Two shafts meet nearly in line, up to 1 mm apart sideways. Between them floats a greased bronze ring, 38 mm across and 19 thick, with a 16 mm bore. Each of its faces has a slot right across, 10 mm wide and 8 deep, the two a quarter turn apart. I need the hub that sits on each shaft and drives the ring: two per machine, two a year.

Both shafts are 14 mm with a key 5 x 5 x 16 that stands 2 mm proud. On one side the hub lies partly in a round recess of the gearhead, 37 mm across, and its back must stay clear of the recess floor; the shaft leaves 18 mm of length from there to its end.

Torque is 28.28 N m in both directions, 44 N m when the motor stalls. Backlash shows directly in the measured motion, so keep it low. The hub must not wander along its shaft.

The key decides the length. At 28.28 N m it carries 28.28/0.007 = 4.0 kN; over 16 mm of length and 2 mm of height that is 126 MPa. On an 8 mm hub body alone it would be double. So bore and keyway run on through the tongue, and the whole hub is 16 long: 8 of body, 8 of tongue.

The hub is turned from pre-hardened 42CrMo4, 36 across to turn freely in the recess. The tongue is milled 9.96 wide, 0.04 less than the slot, which keeps the backlash small. The bore splits it into two dogs that drive at a mean radius of 13 mm: 1.09 kN each, about 15 MPa on the bronze on average and 21 at the outer end. Its tip edges are chamfered 0.5 to clear the slot's corners.

One M5 set screw stands on the key, through the tongue, and holds the hub in place.

CAD program (CadQuery, mm):

```python
"""Coupling hub. Bore and keyway run on through the tongue, so that the whole key bears; the set screw stands on the key."""

import cadquery as cq

LEAD = 0.5  # lead-in chamfer of every fit
GEAR_SHAFT = 14
GEAR_KEY = (5, 16, 2, 2.3)
OLDHAM_D, HUB_L, HUB_SCREW = 36, 8, 11  # Oldham coupling with two like hubs: it takes up 1 mm sideways between the two shafts
DOG_W = 10
DOG_H = 8
DOG_ROOT = 0.5
DOG_PLAY = 0.04
SIDES = (-1, 1)

top = HUB_L + DOG_H
hub = (
    cq.Workplane("XY")
    .circle(OLDHAM_D / 2)
    .circle(GEAR_SHAFT / 2)
    .extrude(top)
    .edges("%CIRCLE")
    .chamfer(LEAD)
)

flanks = (
    cq.Workplane("XY", origin=(0, 0, HUB_L))
    .pushPoints([(0, s * (OLDHAM_D + DOG_W - DOG_PLAY) / 2) for s in SIDES])
    .rect(OLDHAM_D, OLDHAM_D)
    .extrude(DOG_H)
)
hub = hub.cut(flanks).edges("|X and >Z").chamfer(DOG_ROOT)

keyway = cq.Workplane("XY").box(
    GEAR_SHAFT / 2 + GEAR_KEY[3], GEAR_KEY[0], top, centered=(False, True, False)
)  # DIN 6885
screw = (
    cq.Workplane("YZ", origin=(OLDHAM_D / 2, 0, HUB_SCREW))
    .circle(5 / 2)
    .extrude(-((OLDHAM_D - GEAR_SHAFT) / 2 - GEAR_KEY[3]))
)

result = hub.cut(keyway).cut(screw)
```
